Design the ring that clamps a fibre cable to its brass anchor in a transceiver plug, against a pull of 125 N. From a 5.0 mm collar at x = 0 the anchor has a 4.0 stem, 3.8 long and grooved for the cable's aramid yarn, then a 2.1 spigot that ends at x = 8.4 and carries the 3.0 jacket from x = 4.8 on; the fibres inside must not be squeezed. A rubber boot follows, with a bore of 4.8 at x = 4.0 that narrows to 3.8 at x = 4.9. Yearly need: 200,000.

Yarn and jacket sit on two different diameters, so a single stepped ring clamps both. It is cold formed in brass C260, which is ductile enough to be closed by a few tenths on the cable without cracking.

As crimped, the first length has a 4.2 bore and presses the yarn into the stem's grooves. A 4.0 bore on the 4.0 stem would leave the yarn no room on the lands between the grooves: the ring would cut the yarn or not close that far. The 4.2 bore gives the yarn 0.1 a side. This length is 5.0 outside, and the boot fits: where it begins, at x = 4.0, the cone is down to 5.0 − 0.2 × 1.4 = 4.72, in a bore of 4.8. A cone 1.0 long leads to a neck of 3.6 outside and 2.8 inside, which ends at x = 8.0, short of the spigot's end, so the jacket is backed up all along the crimp. The jacket's wall goes from (3.0 − 2.1)/2 = 0.45 to 0.35.

The wall is 0.4 on both lengths. If the jacket alone took the load, the neck's 4.0 mm² would see 31 MPa. The grip itself has to be proved by pull tests.

The part in FreeCAD (millimetres):

```python
"""Crimp ring. Formed with its step, and drawn as crimped, a few tenths smaller: on the yarn over the stem, and on the jacket over the spigot.
The brief's x = 0, at the anchor's collar, is x = 65.6 here."""

import FreeCAD as App
import Part
from FreeCAD import Vector

STEM_D = 4
YARN = 0.1  # the yarn's room a side, on the lands between the stem's grooves
STEM_END = 69.4
RING_X, RING_END, RING_D, RING_NECK, RING_GRIP, RING_CONE = 65.6, 73.6, 5, 3.6, 2.8, 1


def ring_profile(outside, bore, neck, neck_bore):
    """(x, radius) round the wall of a stepped ring of those diameters."""
    cone = STEM_END + RING_CONE
    return [(RING_X, outside / 2), (STEM_END, outside / 2), (cone, neck / 2), (RING_END, neck / 2), (RING_END, neck_bore / 2), (cone, neck_bore / 2), (STEM_END, bore / 2), (RING_X, bore / 2)]


profile = ring_profile(RING_D, STEM_D + 2 * YARN, RING_NECK, RING_GRIP)

points = [Vector(x, r, 0) for x, r in profile]
face = Part.Face(Part.makePolygon(points + points[:1]))
result = face.revolve(Vector(0, 0, 0), Vector(1, 0, 0), 360)
Part.show(result)
```
